- The inner stage of a saw's telescopic column: slides 1760 mm down out of it and carries a wire wheel at its foot.
- Datum: the wheel's axis, tube fully in. Heights are above it.
- Column bore 184 x 134 mm, closed by a lid at 3130. A 50 mm thick guide head sits on the tube's top.
- Rollers at the column's foot bear on the tube's sides at 73 and its front and back at 163.
- Inside runs a cylinder, 68 mm across, with a pipe reaching 46 mm from its axis toward one side.
- The wheel's axle, 39.9 mm, passes front to back. A guard bolts to both sides, 120 below the datum, with M12 screws 28 mm before and 12 mm behind centre.
- Load at the wheel, which runs 185 mm before the tube's centre: 2.0 kN sideways, 2.9 kN down.
- Slurry. 10 a year.

Stock box section saves us a long weld, so I saw S355 box, 150 x 120 x 6 mm, and drill it. It leaves 17 and 7 mm to the column's bore, and its own bore of 138 x 108 mm clears cylinder and pipe.

The length is 3215 mm: from 145 mm below the wheel's axis, where the guard bolts on, to 3070 above. With the head on top, 10 mm remains under the lid. That length also keeps about 1.26 m between head and side rollers at full stroke.

Then the wheel hangs 1833 mm below those rollers. The moment is 2.0 x 1.83 = 3.7 kN m, which gives 29 MPa and some 3.5 mm of sideways bend. The load down acts 185 mm before centre: 2.9 x 0.185 = 0.54 kN m, which adds about 5 MPa. S355 bears that easily.

The axle's hole is 40 mm through front and back. The guard's four holes are 13.5 mm.

The model, in build123d:

```python
"""Feed tube. Z points up and -Y to the front; the origin lies 455 mm above the wheel's axis. The shoe is the wheel's guard."""

from build123d import *

CLEARANCE = {4: 4.5, 6: 6.6, 8: 9, 10: 11, 12: 13.5, 16: 17.5, 20: 21}
TUBE_BOX = (150, 120, 6)
TUBE_FOOT = -600
TUBE_TOP = 2615
FOOT_AXLE_Z = -455
FOOT_AXLE_D = 40
SHOE_SCREW_Y = (-28, 12)
SHOE_SCREW_Z = -575


def box_section(size, start, end, plane, holes=()):
    """Hollow section along the plane's normal; holes are (diameter, centre, direction, through both walls)."""
    width, height, wall = size
    with BuildPart() as part:
        with BuildSketch(plane.offset(start)):
            RectangleRounded(width, height, 2 * wall)
            RectangleRounded(width - 2 * wall, height - 2 * wall, wall, mode=Mode.SUBTRACT)
        extrude(amount=end - start)
        for d, centre, direction, both in holes:
            with BuildSketch(Plane(centre, z_dir=direction)):
                Circle(d / 2)
            extrude(amount=max(width, height), both=both, mode=Mode.SUBTRACT)
    return part.part


shoe = [(CLEARANCE[12], (0, y, SHOE_SCREW_Z), (1, 0, 0), True) for y in SHOE_SCREW_Y]

result = box_section(TUBE_BOX, TUBE_FOOT, TUBE_TOP, Plane.XY, [(FOOT_AXLE_D, (0, 0, FOOT_AXLE_Z), (0, 1, 0), True), *shoe])
```
